An upright strip covers the raw side edge of a cabinet door made of 18 mm oak-faced board.

- The core is 501 mm high. The strip also covers the ends of the door's foot strip, 2 mm, and head strip, 8 mm.
- On the hinged side, the pin stands 6 mm in from the core's edge and 8 mm behind the door's face. On four doors a fixed post stands 12 mm from the pin, and the door's front corner must swing past it. The other four hang in pairs at the middle of the cabinet, their pins 21 mm apart, and both doors of a pair may swing at once.
- Hands, rings and crockery knock this edge every day; it must not splinter or show the board's layers.
- It matches stained oak.
- Both sides of eight doors have one: 3,200 a year.

How thick may it be? With 3 mm, the door's square front corner lies √(9² + 8²) = 12.04 mm from the pin and strikes the post; eased by 1.5, it would clear by only 0.9. With 2 mm the square corner lies at 11.3, and easing it by 1.5 brings it to 10.3, which clears by 1.7.

The pairs are tighter. Swung together, the corners of 3 mm strips would meet even when eased: 2 × 11.1 = 22.2 mm, with only 21 between the pins. With 2 mm, square corners would meet too, at 22.6, but eased ones pass with 21 − 2 × 10.31 = 0.4 to spare. An easing under 1.2 would let them touch, so it must be no smaller than drawn.

So the strip is 2 mm thick, 18 wide and 511 long, in solid oak. Both outer edges are eased along their length. The easing ends 0.5 mm short of the glue line, so it never cuts into the face veneer, which would chip there.

At this number a strip should need no careful placing. It is sawn too wide and too long, glued to the bare edge, trimmed flush on the router and eased. Then it is stained and lacquered together with the door, so the colour runs through.

CAD program (CadQuery, mm):

```python
"""Side lipping, drawn lying down: its length runs along x and its glued face lies on z = 0."""

import cadquery as cq

EASE = 1.5
BOARD = 18
LIP = 2
DOOR = 511

length = DOOR
width = BOARD
thickness = LIP

result = (
    cq.Workplane("XY")
    .box(length, width, thickness, centered=(True, True, False))
    .faces(">Z")
    .edges("|X")
    .chamfer(EASE)
)
```
